Four water probes ride in a small boat, and this part holds and guards them. Datum: the top of the boat's 4 mm bottom plate, at the middle of the probe row.

The plate has 22 mm holes at y = ±26 and ±60, and 4.5 mm holes at y = ±80. Each probe is 12 mm in diameter and 120 mm long below its cap, and is drawn upwards by hand. A bought rubber bush grips it; the bush snaps into a 15 mm hole in a 3 mm panel, and its 2 mm head carries the cap.

The sensing tips must stand in moving water below the plate, about 29 mm down, guarded against stones. Flat ground is 65 mm below datum, and a tub's wall is 33 mm to one side of the row. Probes and samples weigh up to 2 kg. Fresh water, with weekly cleaning. Make 20 a year.

Four slotted tubes on one base would be hard to mould or machine, but sintered nylon makes them in one piece, and it stands the water.

Each tube is 21 mm outside with a 2 mm wall and passes its 22 mm hole. It rises 89 mm, so that with the bush's 2 mm head the 120 mm probe reaches 29 mm below datum. The top closes to a 15 mm hole in a 3 mm lip for the bush.

Below, the tube ends at 36 mm. Its floor shields the tip with 5 mm to spare, and 29 mm is left to the ground. Slots 9 mm wide on four sides let water pass the tip, and the remaining posts keep stones off. A longer pair of slots above the plate flushes the tube, and an 8 mm drain empties it.

The base, 28 × 176 × 4 mm, spreads the 2 kg over the plate and takes an M4 screw at each end.

The model, in CadQuery:

```python
"""Probe holder. Its base stands on the bottom plate at z = 0."""

import cadquery as cq

M4_HOLE = 4.5
PROBE_Y = (-60, -26, 26, 60)
SONDE_SCREW_Y = 80
SONDE_BASE = (28, 176, 4)
WELL_D = 21
WELL_WALL = 2
WELL_H = 89
WELL_DEPTH = 36
WELL_DRAIN = 8
WELL_PORT, WELL_PORTS = 9, [(-19.5, 25, 0), (-19.5, 25, 90), (44, 64, 0)]  # slots: width; height, length and facing
BUSH_HOLE = 15
BUSH_LIP = 3


def probe_well():
    """A slotted tube, shut below but for a drain; the probe's tip stands in its lower slots, under the bottom plate."""
    r, bore, floor = WELL_D / 2, WELL_D / 2 - WELL_WALL, WELL_WALL - WELL_DEPTH
    well = (
        cq.Workplane("XZ")
        .polyline([(WELL_DRAIN / 2, -WELL_DEPTH), (r - 1, -WELL_DEPTH), (r, 1 - WELL_DEPTH), (r, WELL_H), (BUSH_HOLE / 2, WELL_H), (BUSH_HOLE / 2, WELL_H - BUSH_LIP),
                   (bore, WELL_H - BUSH_LIP), (bore, floor), (WELL_DRAIN / 2, floor)])
        .close()
        .revolve(360, (0, 0), (0, 1))
    )
    for z, length, angle in WELL_PORTS:
        port = cq.Workplane("YZ").center(0, z).slot2D(length, WELL_PORT, 90).extrude(WELL_D, both=True)
        well = well.cut(port.rotate((0, 0, 0), (0, 0, 1), angle))
    return well


well, row = probe_well(), [(0, y) for y in PROBE_Y]
holder = (
    cq.Workplane("XY")
    .box(*SONDE_BASE, centered=(True, True, False))
    .edges("|Z")
    .fillet(8)
    .faces(">Z")
    .workplane(origin=(0, 0, 0))
    .pushPoints(row)
    .hole(WELL_D - 2 * WELL_WALL)
    .pushPoints([(0, -SONDE_SCREW_Y), (0, SONDE_SCREW_Y)])
    .hole(M4_HOLE)
)
for x, y in row:
    holder = holder.union(well.translate((x, y, 0)))

result = holder
```
